Used oil collects at the foot of a milling head's gear case, and a pump on the case's front draws it up through this line at 6 L/min. Heights are above the cutter's axis and distances are from the case's front face: the pump's inlet opens downward at 930, 155 out, and takes a tube of 19.05 by 20 deep; the case's outlet is a bore of 19.05, 15 deep, in the face at 170, directly below. Two ribs leave 240 between them, a coolant pipe of 34 runs down 75 to one side, hot chips and coolant fall on everything there, and eight lines are needed a year.

On a suction line every joint is a place where air can leak in, so this one is a single bent tube with joints only at its ends. Steel hydraulic tube also stands the hot chips, and cannot collapse under suction as a hose might.

The wall of 2 leaves a bore of 15. At 6 L/min the oil moves at 100,000 / 178 = 560 mm/s, slow enough for a pump to draw.

All three bends have a radius of 40 and lie in one plane, midway between the ribs. From the pump the tube drops straight, slants in by 90, and then runs down 65 in front of the case. There the last bend turns it square into the outlet; at that distance 25 of straight tube remain between the bend and the bore. At the top, too, a straight piece stays below the inlet for the fitting.

The case's bore is plain, and nothing in it seals or holds the tube: pushed in bare, the tube would let the pump draw air. So when the line is fitted, its lower end is polished bright until it slides in, and is bonded into the bore over the full 15 with an oil-proof retaining compound, which must cure before the pump runs. The tube then stays in the case, and the pump lifts off it once the upper fitting is undone.

The part in CadQuery (millimetres):

```python
"""Suction pipe.

The origin is on the cutter's axis, midway between the ribs. z points up and y out of the case, whose front face is at y = 230.
"""

import cadquery as cq

SPINE_FRONT = 230
RIB_FRONT = 300
SUCTION_D = 19.05
PUMP_AT = (0, 385)
PUMP_Z = 1090


def pipe(points, d, wall, radius):
    """A bent tube through points; with no wall, a rod."""
    corners = [cq.Vector(*p) for p in points]
    path = cq.Wire.makePolygon(corners).fillet(radius)
    ring = cq.Workplane(cq.Plane(origin=points[0], normal=corners[1] - corners[0])).circle(d / 2)
    if wall:
        ring = ring.circle(d / 2 - wall)
    return ring.sweep(path)


SUCTION_Z = 170


def suction_run():
    """A pipe's corners, diameter, wall and bend radius."""
    x, y = PUMP_AT
    return [
        (x, y, PUMP_Z - 140),
        (x, y, PUMP_Z - 200),
        (x, RIB_FRONT - 5, PUMP_Z - 270),
        (x, RIB_FRONT - 5, SUCTION_Z),
        (x, SPINE_FRONT - 15, SUCTION_Z),  # the last 15 are bonded into the case's bore
    ], SUCTION_D, 2, 40


result = pipe(*suction_run())
```
